Four of these per window cleaning robot, so 240,000 a year, carry the 2.96 mm steel axles of its two measuring wheels and let each wheel rise 3 mm. Taking the axle's centre as datum, the part slides up and down in a plastic guide 7.2 mm wide at its foot and 7.4 mm at its top, with 4.4 mm of room along the axle, rests on a rib 3 mm below, and is stopped after its rise by a flat face 7.5 mm above, which has a 4.3 mm hole for a spring, widened to 5.2 mm at its mouth. A coil spring, 4 mm outside and 3.4 mm inside, stands on its top and pushes with up to 1.3 N. Splashes reach it and nobody will oil it.

It is both a slide and a dry bearing, so it is moulded in acetal, which runs on steel and other plastics without oil and doesn't mind water. The pressure is only 1.3 N / (2.96 x 4 mm) = 0.11 MPa.

The block is 7 mm wide and 4 mm long, which leaves 0.2 to 0.4 mm of play across the guide and 0.4 mm along the axle, so that it can tip a little when one side of the wheel rises first. It reaches 3 mm below the axle to the rib and 4.5 mm above it. The upper face therefore meets its stop after exactly 3 mm.

The bore is 3.15 mm, for 0.19 mm of play. A stub on top, 3.3 mm across and 2.5 mm high with a chamfered tip, centres the spring during assembly. The lower edges are rounded by 0.5 mm to enter the guide. The mould parts across the middle of the bore's length.

The model, in CadQuery:

```python
"""Axle bush. Slides in a plastic guide; its bore is z, and the stub that holds the spring points to -x, which is up.

The origin is the axle's centre; BUSH_Z and WHEEL_R are heights above the glass, with the bush at rest on its rib.
"""

import cadquery as cq

WHEEL_R = 14.5
BUSH_X, BUSH_Z, BUSH_W, BUSH_BORE, BUSH_STUB = (9.5, 13.5), (11.5, 19), 7, 3.15, (3.3, 2.5)

low, top = (WHEEL_R - z for z in BUSH_Z)
stub, long = BUSH_STUB[0] / 2, BUSH_STUB[1]
bush = (
    cq.Workplane("XY")
    .center((low + top) / 2, 0)
    .box(low - top, BUSH_W, BUSH_X[1] - BUSH_X[0])
    .edges("|Z and >X")
    .fillet(0.5)
    .faces(">Z")
    .workplane(origin=(0, 0, 0))
    .hole(BUSH_BORE)
)
bush = bush.union(
    cq.Workplane("XY")
    .polyline([(top, 0), (top, stub), (top - long + 0.8, stub), (top - long, stub - 0.5), (top - long, 0)])
    .close()
    .revolve(360, (0, 0, 0), (1, 0, 0))
)

result = bush
```
